- One of the joists under a service platform. The hardest-worked one also carries a bin full of steel shot.
- Datum: the joist's rear end.
- It fits between two edge joists, each 100 mm deep, whose faces are 2,365 mm apart. The deck lies on top of all of them.
- Supports: the rear edge joist at 0, and a post centred at 2,040 mm.
- Bin: two hanging plates, 10 kN each, at 790 and 1,940 mm.
- Two of the joists pass an elevator casing, which leaves at most 110 mm for their width.
- Indoors, dusty.
- All six places in a machine should take the same piece: 120 a year.

The bin's rear plate does the bending. The rear support takes (10 × 1,250 + 10 × 100) / 2,040 = 6.6 kN, and 790 mm further on that makes 5.2 kN m.

I use a rectangular tube of 50 × 100 × 6 in S235, standing on its narrow side. Its section modulus is 37,300 mm³, so the stress is 140 MPa against a yield of 235. Laid flat, the same tube would reach 216 MPa, too near yield for something with people on top.

At 100 mm deep it matches the edge joists, so the deck lies level and the end welds run over the full height. The 50 mm width passes the elevator easily. A closed tube also resists the twist from a bin that hangs on one side of it.

The piece is sawn square to 2,365 mm and painted. It has no holes, so it fits all six places either way round.

CAD program (FreeCAD, mm):

```python
"""Cross joist."""

import FreeCAD as App
import Part
from FreeCAD import Vector

JOIST = (50, 100, 6)
DECK_REAR = -3940
DECK_FRONT = -1475


def prism(u, v, r, length):
    """A bar along X, centred on the axis, with half sizes u, v and its long edges rounded."""
    bar = Part.makeBox(length, 2 * u, 2 * v, Vector(0, -u, -v))
    return bar.makeFillet(r, [e for e in bar.Edges if e.BoundBox.XLength > length / 2])


def box_tube(size, length):
    """A hollow section (side, wall) or (width, height, wall)."""
    u, v, t = size[0] / 2, size[-2] / 2, size[-1]
    return prism(u, v, 1.5 * t, length).cut(prism(u - t, v - t, 0.5 * t, length))


size = JOIST
length = DECK_FRONT - DECK_REAR - 2 * JOIST[0]

result = box_tube(size, length)
Part.show(result)
```
